A sampler's syringe needle is thin and bends easily. This part goes ahead of it, lands on the vial cap and holds the magnet that guides the needle and lifts vials. Dimensions are from the needle's axis and the contact plane, z = 0.

- Carries a ring magnet, 15 diameter x 5, its face at z = 0. The magnet's thin lead leaves upward and to the rear.
- Hangs on two 4 mm rods at x = ±15.5, 21 behind the needle; springs push it down with up to 10 N.
- Slides up 50 and then stops on a face that is at z = 69 when the foot is at rest.
- At the top of that stroke the 6.6 mm syringe barrel reaches down to z = 13.
- The needle tip rests at z = 6, and the syringe must come out to the front.
- Must reach caps lying 8.5 below the top face of a lid, through 23.8 mm openings.
- One per sampler, 150 a year.

The stop fixes the top: 69 - 50 = 19. I split that into a 9 mm plate and a 10 mm nose below it. The nose is 17 across, so it passes the 23.8 opening with 3.4 all round, and it meets the cap with the plate still 1.5 above the lid.

It is milled from 6061; loads are only about 10 N, and the part moves with every stroke. The nose has a 15.1 pocket, 5 deep, into which the magnet is glued, leaving a wall of just under 1 mm.

Above the magnet a 7.6 wide slot runs out through the front. It gives the 6.6 barrel room at full stroke and lets needle and syringe come straight out. A groove 3.3 wide and 3 deep in the top takes the lead to the rear.

In plan it is a T: an 18 wide neck round the needle and a 42 wide bar behind. The rods press into 3.98 holes in the bar, so they need no screws.

CAD program (FreeCAD, mm):

```python
"""Guide foot. The needle's axis stands at x = -72, y = 137, and the contact plane (the brief's z = 0) at z = 726; +y is to the rear."""

import FreeCAD as App
import Part
from FreeCAD import Vector


def about(middle, size):
    return middle - size / 2, middle + size / 2


def prism(corners, span):
    """An upright prism; a corner's third number is its radius."""
    points = [Vector(u, v, span[0]) for u, v, radius in corners]
    solid = Part.Face(Part.makePolygon(points + points[:1])).extrude(Vector(0, 0, span[1] - span[0]))
    for u, v, radius in corners:
        middle = Vector(u, v, sum(span) / 2)
        solid = solid.makeFillet(radius, [e for e in solid.Edges if e.CenterOfMass.distanceToPoint(middle) < 0.001])
    return solid


def block(x, y, z):
    return Part.makeBox(x[1] - x[0], y[1] - y[0], z[1] - z[0], Vector(x[0], y[0], z[0]))


def round_bar(spot, diameter, span):
    return Part.makeCylinder(diameter / 2, span[1] - span[0], Vector(spot[0], spot[1], span[0]))


def slot(spot, length, width, span):
    """A slot along y, with round ends."""
    x, r, z = spot[0], width / 2, span[0]
    front, rear = about(spot[1], length - width)
    a, b = Vector(x - r, front, z), Vector(x - r, rear, z)
    c, d = Vector(x + r, rear, z), Vector(x + r, front, z)
    wire = Part.Wire([
        Part.LineSegment(a, b).toShape(),
        Part.Arc(b, Vector(x, rear + r, z), c).toShape(),
        Part.LineSegment(c, d).toShape(),
        Part.Arc(d, Vector(x, front - r, z), a).toShape(),
    ])
    return Part.Face(wire).extrude(Vector(0, 0, span[1] - span[0]))


NEEDLE = (-72, 137)
FOOT_NOSE, FOOT_Z = 726, (736, 745)  # the contact plane, then the plate's underside and top
VIAL_MAGNET = (15, 5)
GUIDE_RODS = [(u, 158) for u in about(NEEDLE[0], 31)]

(x, y), seat = NEEDLE, FOOT_NOSE + VIAL_MAGNET[1]
foot = prism([(x - 9, y - 9, 8), (x + 9, y - 9, 8), (x + 9, 152, 5), (x + 21, 152, 4), (x + 21, 164, 4), (x - 21, 164, 4), (x - 21, 152, 4), (x - 9, 152, 5)], FOOT_Z)
foot = foot.fuse(round_bar(NEEDLE, 17, (FOOT_NOSE, FOOT_Z[0]))).removeSplitter()  # it reaches through the lid's openings
for spot in GUIDE_RODS:
    foot = foot.cut(round_bar(spot, 3.98, FOOT_Z))
foot = foot.cut(round_bar(NEEDLE, VIAL_MAGNET[0] + 0.1, (FOOT_NOSE, seat)))
foot = foot.cut(slot((x, y - 4), 21, 7.6, (seat, FOOT_Z[1])))  # room for the barrel, and the needle's way out to the front
foot = foot.cut(block(about(x, 3.3), (y, 164), (FOOT_Z[1] - 3, FOOT_Z[1])))  # for the magnet's lead

result = foot.removeSplitter()
Part.show(result)
```
